The cap closes the front of a 32 mm air cylinder, guides and seals its turning, sliding rod, and can carry the unit. Positions are from its rear face; x is across and y up from the axis.

- Barrel: 75 mm octagonal, with a 36.96 mm nose 5 mm long and an O-ring 37 x 1.5 round it. Four M6 threads on a 54 mm square; a 5.6 mm hole at (20.5, 32) for a 5 mm dowel pressed into the cap.
- Air arrives by a 4 mm duct at (-20, 14.5), with an O-ring 4 x 1.5, and must reach the cylinder behind the bearing.
- A 37 mm bearing, 10 mm wide, lies from 16 to 26 mm. It takes 2 kN forward.
- The bearing's 25 mm sleeve ends at 41 mm. A snap ring on it, 27.3 mm across and 1.2 mm thick, lies against the bearing's front and turns with the sleeve.
- Rod 20 mm; seal with wiper 20 x 28 x 7 from 50 mm.
- Customer's mounting thread: M40x1.5.
- Two switches slide in along the barrel's top channel, 26 mm wide and 10 mm deep, with slots 6.5 mm deeper. A snap-in cover closes the way.
- 8 bar; 600 a year.

Nearly every working surface lies round the axis, so I turn the cap from 6061-T6, mill its flats and channel, and anodise it.

The block is 29 mm long and continues the barrel's octagon. A 31 mm boss carries the M40x1.5 thread and holds the rod seal. The bearing slides in from behind against a solid shoulder at 26 mm, which takes the 2 kN. A snap ring only keeps it from coming back.

The duct runs 16.5 mm into the block and meets a 3.2 mm cross drilling from the side. Drilled square, that hole would run into the snap ring's groove, so it leans back 5°. A pressed 3.5 mm ball closes its outer end.

The top channel goes right through, so switches can be changed with the cap in place. Shallow undercuts in its walls hold the cover. About 1.35 mm of wall is left between this channel and the O-ring's seat.

CAD program (CadQuery, mm):

```python
"""Front cap."""

from math import cos, radians, sin
import cadquery as cq

DOWEL_D, DOWEL_L = 5, 10
GROOVE_DEPTH = 1.15
DUCT, DUCT_D, DUCT_SEAT_D = (-20, 14.5), 4, 7.2  # the long duct in the barrel's wall; an idle twin lets the barrel go in either end first
BARREL_W, BARREL_CHAMFER, BARREL_L, CAP_L, SEAM = 75, 11, 129, 29, 0.3
CHANNEL_W, CHANNEL_DEPTH = 26, 10
SWITCH_SLOT_DEPTH = 6.5
TIE_PITCH = 54
BARREL_DOWEL = (20.5, 32)
NOSE_SEAL_D = 39.3
NOSE_SEAL_L = 2.1
FLUTE_W, FLUTE_DEPTH = 9, 0.6
COLLAR_D = 40
COLLAR_L = 14
BOSS_D, BOSS_L = 38, 31
CROSS_D, CROSS_LEAN, BALL_D, BALL_SEAT = 3.2, 5, 3.5, 4  # a ball shuts the cross drilling, which leans back to pass the bearing
INSERT_L = CAP_L
INSERT_STEP_W = 16
BARB_L, BARB_H, BARB_OUT, BARB_CUTTER = 8, 1.2, 0.45, 12
SHAFT_D = 25
BEARING_D = 37
THRUST_W = 10  # 3805, double row, angular contact: one behind each end stop of the stroke
ROD_D = 20
CAP_BEARING_AT = 145
ROD_SEAL_AT = 179
HALF = BARREL_W / 2
LEDGE = HALF - CHANNEL_DEPTH
TIES = [(x * TIE_PITCH / 2, y * TIE_PITCH / 2) for x, y in ((1, 1), (-1, 1), (-1, -1), (1, -1))]
DOWEL_FIT_D = DOWEL_D - 0.02
DOWEL_DEPTH = DOWEL_L / 2 + 0.5
RELIEF_D = 33  # keeps a housing's shoulder off a bearing's inner ring
CLEARANCE = {5: (5.5, 9.5, 5.5), 6: (6.6, 11, 6.5)}  # hole, counterbore, its depth


def turned(outside):
    """The solid of revolution inside a profile of (diameter, z) with z rising."""
    points = [(0, outside[0][1]), *[(d / 2, z) for d, z in outside], (0, outside[-1][1])]
    return cq.Workplane("XZ").polyline(points).close().revolve(360, (0, 0, 0), (0, 1, 0))


def from_below(point, d, depth):
    return cq.Workplane("XY").center(*point).circle(d / 2).extrude(depth)


def groove_in(bore, groove):
    d, start, end = groove
    return [(bore, start), (d, start), (d, end), (bore, end)]


def octagon_block(length):
    return (
        cq.Workplane("XY")
        .rect(BARREL_W, BARREL_W)
        .extrude(length)
        .edges("|Z")
        .chamfer(BARREL_CHAMFER)
        .faces("|Z")
        .edges()
        .chamfer(SEAM)
    )


CAP_END, CAP_SEAT, SEAL_Z = CAP_L + BOSS_L, CAP_BEARING_AT - BARREL_L + THRUST_W, ROD_SEAL_AT - BARREL_L
COLLAR_RELIEF = (COLLAR_D - 2.3, CAP_L, CAP_L + 3)
SNAP_GROOVE = (BEARING_D + 1.2, CAP_SEAT - THRUST_W - 1.6, CAP_SEAT - THRUST_W)  # for a snap ring SB 37
ROD_SEAL_GROOVE, ROD_PASSAGE_D, WIPER_D = (28, SEAL_Z, SEAL_Z + 7.5), ROD_D + 0.6, 25  # for a rod seal 20 x 28 x 7
BOSS_OUT = [(COLLAR_D, COLLAR_RELIEF[2]), (COLLAR_D, CAP_L + COLLAR_L - 1), (BOSS_D, CAP_L + COLLAR_L), (BOSS_D, CAP_END - 1), (BOSS_D - 2, CAP_END)]
CAP_IN_MOUTH = [(NOSE_SEAL_D + 0.3, 0), (NOSE_SEAL_D, 0.3), (NOSE_SEAL_D, NOSE_SEAL_L), (BEARING_D + 0.6, NOSE_SEAL_L), (BEARING_D, NOSE_SEAL_L + 0.3)]
CAP_IN_SEAT = [(BEARING_D, CAP_SEAT), (RELIEF_D, CAP_SEAT), (RELIEF_D, CAP_SEAT + 0.5), (SHAFT_D + 4, CAP_SEAT + 0.5), (SHAFT_D + 4, CAP_SEAT + 2.2), (SHAFT_D + 1, CAP_SEAT + 2.2),
               (SHAFT_D + 1, SEAL_Z - 8), (ROD_PASSAGE_D, SEAL_Z - 8), (ROD_PASSAGE_D, SEAL_Z)]
CAP_IN_WIPER = [(WIPER_D, ROD_SEAL_GROOVE[2]), (WIPER_D, CAP_END - 0.5), (WIPER_D + 1, CAP_END)]
INSERT_MIDDLE = CAP_L - INSERT_L / 2
CROSS = cq.Plane(
    origin=(-HALF, DUCT[1], CAP_L / 2),
    xDir=(0, 1, 0),
    normal=(-cos(radians(CROSS_LEAN)), 0, sin(radians(CROSS_LEAN))),
)
CROSS_DEPTH = HALF - 8
BARB_GROOVE_H = BARB_H + BARB_OUT - 0.05

relief, seal = COLLAR_RELIEF, ROD_SEAL_GROOVE
cap = (
    octagon_block(CAP_L)
    .union(turned([(relief[0], CAP_L), (relief[0], relief[2]), *BOSS_OUT]))
    .cut(turned(CAP_IN_MOUTH + groove_in(BEARING_D, SNAP_GROOVE) + CAP_IN_SEAT + [(seal[0], seal[1]), (seal[0], seal[2])] + CAP_IN_WIPER))
)

flutes = cq.Workplane("XY").polarArray(HALF, 180, 180, 3).rect(2 * FLUTE_DEPTH, FLUTE_W).extrude(CAP_L)
# the switches slide in through this channel
channel = cq.Workplane("XY").center(0, HALF).rect(CHANNEL_W, 2 * CHANNEL_DEPTH).extrude(CAP_L)
step = cq.Workplane("XY").center(0, HALF).rect(INSERT_STEP_W, 2 * (CHANNEL_DEPTH + SWITCH_SLOT_DEPTH)).extrude(CAP_L)
cap = cap.cut(flutes).cut(channel).cut(step)

# grooves for the insert's barbs
barb_grooves = (
    cq.Workplane(cq.Plane(origin=(0, LEDGE, INSERT_MIDDLE), xDir=(0, 0, 1), normal=(0, 1, 0)))
    .rarray(1, CHANNEL_W + 2 * BARB_OUT - BARB_CUTTER, 1, 2)
    .slot2D(BARB_L - 2 + BARB_CUTTER, BARB_CUTTER)
    .extrude(BARB_GROOVE_H)
)
cap = cap.cut(barb_grooves)

hole, head, sink = CLEARANCE[6]
cap = (
    cap.copyWorkplane(cq.Workplane("XY", origin=(0, 0, CAP_L)))
    .pushPoints(TIES)
    .cboreHole(hole, head, sink, CAP_L)
)

cap = (
    cap.cut(from_below(DUCT, DUCT_D, CAP_L / 2 + 2))
    .cut(from_below(DUCT, DUCT_SEAT_D, GROOVE_DEPTH))
    .cut(from_below(BARREL_DOWEL, DOWEL_FIT_D, DOWEL_DEPTH))
    .cut(cq.Workplane(CROSS).circle(CROSS_D / 2).extrude(-CROSS_DEPTH))
    .cut(cq.Workplane(CROSS).workplane(offset=1).circle((BALL_D - 0.05) / 2).extrude(-(BALL_SEAT + 1)))
)

result = cap
```
